- Job: carry liquid round a right angle from a pipe nipple to a flared tube. Distances run from where the two axes cross.
- Nipple: male 1/4-18 NPT, entering a port face at 24.9 mm; 5.8 mm deep by hand, then up to two turns.
- Tube: 12.7 x 9.53 mm. Its flared socket is 14.2 mm inside and 10 mm deep. Its step slopes 40 degrees from square and, once seated, is 11 mm across at 46.4 mm out.
- Nut: 3/4-20 UNEF, open end near 25 mm when clamped. With no tube it must stop at 23.4 mm; its thread then ends at 34.1 mm in a 45 degree cone.
- Loads: 8.6 bar cold, 4.2 bar at 100 C; clamp 550 N as made up, 1,190 N if overtightened.
- Liquid: ultrapure water, strong acids, ammonia, peroxide; no ions or particles shed. 5 l/min at 2 m/s or less.
- Quantity: 20,000 a year.

The liquids and purity call for unfilled PFA. At 20,000 a year it is injection moulded, threads included.

The nose is 14.2 mm at its root and 11.5 mm long, so the socket ends clear of the shoulder. Its 40 degree bevel matches the flare's step, and a 1 mm round eases the tube's bend. At 1,190 N the nose may keep a set. The shoulder's 0.8 mm chamfer starts at 34.1 mm, where it stops the nut's cone. A groove behind the male thread lets it run out.

The bore tapers from 9.5 to 8.7 mm for its pin. The throat meets it at 7.9 mm, where 5 l/min runs at 1.7 m/s, and widens to 10.5 mm towards the pipe thread to thin the wall there. The port takes 12.7 mm of thread, about 4 mm more than the nipple uses. Its wall is 2.5 mm just behind the mouth's chamfer, where 8.6 bar gives 2.8 MPa of hoop stress.

The model, in CadQuery:

```python
"""Body. Origin where the axes cross; the tube leg points to +X, the port to -Z."""

from math import atan2, hypot, radians, sqrt, tan
import cadquery as cq

PORT_LEG = 24.9  # to the port face
LEG_D = 19.05
RIM_ROUND = 0.8
LEG_DRAFT = 0.5  # the port leg draws along its axis
CORE_DRAFT = 0.5  # of the bores and the nose
THREAD_D = 19.05  # on both pieces; the tools form it with the play of class 2A/2B
THREAD_CHAMFER = 0.8
RELIEF_AT = 18
RELIEF_W = 2.2
RELIEF_D = 17.4
RELIEF_FLANK = 30
NOSE_TIP = 46.4
NOSE_L = 11.5
NOSE_D = 14.2
TIP_D = 11  # where the sealing bevel begins
SEAT_ANGLE = 40  # of that bevel and of the nut's seat, from the end face
NOSE_ROUND = 1  # the flare bends over it
BORE_D = 9.5
BORE_CHAMFER = 0.4
NPT_D = 13.62  # major diameter at the mouth
NPT_TAPER = 1 / 16
NPT_DEPTH = 12.7
NPT_CHAMFER = 0.6
ORIFICE_D = 7.9  # where the throat behind the thread meets the tube bore
THROAT_D = 10.5  # at the thread: a straight throat would leave the corner too thick to mould
SLOPE = tan(radians(CORE_DRAFT))
SEAT_SLOPE = tan(radians(SEAT_ANGLE))
THREAD_AT = RELIEF_AT + RELIEF_W
SHOULDER_AT = NOSE_TIP - NOSE_L
SEAL_R = NOSE_D / 2 - NOSE_L * SLOPE
CORNER_R = BORE_D / 2 - NOSE_TIP * SLOPE
ORIFICE_Z = -sqrt(CORNER_R**2 - (ORIFICE_D / 2)**2)


def make_tube_bore():
    """From the nose inward: chamfer and one plain bore, which ends in a ball at the corner."""
    r = BORE_D / 2
    return (
        cq.Workplane("XY")
        .moveTo(-CORNER_R, 0)
        .lineTo(NOSE_TIP, 0)
        .lineTo(NOSE_TIP, r + BORE_CHAMFER)
        .lineTo(NOSE_TIP - BORE_CHAMFER, r)
        .lineTo(0, CORNER_R)
        .threePointArc((-CORNER_R * sqrt(0.5), CORNER_R * sqrt(0.5)), (-CORNER_R, 0))
        .close()
        .revolve(360, (0, 0, 0), (1, 0, 0))
    )


def make_port_bore():
    """From the port face inward: lead-in, taper thread and throat, which opens into the tube bore's ball."""
    mouth_r, throat_r = NPT_D / 2, THROAT_D / 2
    thread_r = mouth_r - NPT_DEPTH * NPT_TAPER / 2
    thread_z = NPT_DEPTH - PORT_LEG
    throat, orifice = (throat_r, thread_z + thread_r - throat_r), (ORIFICE_D / 2, ORIFICE_Z)
    # The throat's arc leaves the thread at the core draft
    run, rise = throat[0] - orifice[0], orifice[1] - throat[1]
    sag = hypot(run, rise) / 2 * tan((atan2(run, rise) - radians(CORE_DRAFT)) / 2)
    return (
        cq.Workplane("XZ")
        .moveTo(*orifice)
        .lineTo(0, ORIFICE_Z)
        .lineTo(0, -PORT_LEG)
        .lineTo(mouth_r + NPT_CHAMFER, -PORT_LEG)
        .lineTo(mouth_r - NPT_CHAMFER * NPT_TAPER / 2, NPT_CHAMFER - PORT_LEG)
        .lineTo(thread_r, thread_z)
        .lineTo(*throat)
        .sagittaArc(orifice, -sag)
        .close()
        .revolve(360, (0, 0, 0), (0, 1, 0))
    )


r, thread_r, relief_r = LEG_D / 2, THREAD_D / 2, RELIEF_D / 2
flank = (r - relief_r) * tan(radians(RELIEF_FLANK))
bevel_end = (NOSE_TIP - (SEAL_R - TIP_D / 2) * SEAT_SLOPE, SEAL_R)

# Tube leg: nose, shoulder, thread, relief, barrel and ball corner
tube_leg = (
    cq.Workplane("XY")
    .moveTo(-r, 0)
    .lineTo(NOSE_TIP, 0)
    .lineTo(NOSE_TIP, TIP_D / 2)
    .lineTo(*bevel_end)
    .lineTo(SHOULDER_AT, NOSE_D / 2)
    .lineTo(SHOULDER_AT, thread_r - THREAD_CHAMFER)
    .lineTo(SHOULDER_AT - THREAD_CHAMFER, thread_r)
    .lineTo(THREAD_AT, thread_r)
    .lineTo(THREAD_AT - flank, relief_r)
    .lineTo(RELIEF_AT + flank, relief_r)
    .lineTo(RELIEF_AT, r)
    .lineTo(0, r)
    .threePointArc((-r * sqrt(0.5), r * sqrt(0.5)), (-r, 0))
    .close()
    .revolve(360, (0, 0, 0), (1, 0, 0))
    .edges(cq.selectors.NearestToPointSelector((bevel_end[0], 0, 0)))
    .fillet(NOSE_ROUND)
)

# Port leg
port_leg = (
    cq.Workplane("XY")
    .circle(r)
    .extrude(-PORT_LEG, taper=LEG_DRAFT)
    .faces("<Z")
    .edges()
    .fillet(RIM_ROUND)
)

# Passage
passage = make_tube_bore().add(make_port_bore())

result = tube_leg.union(port_leg).cut(passage)
```
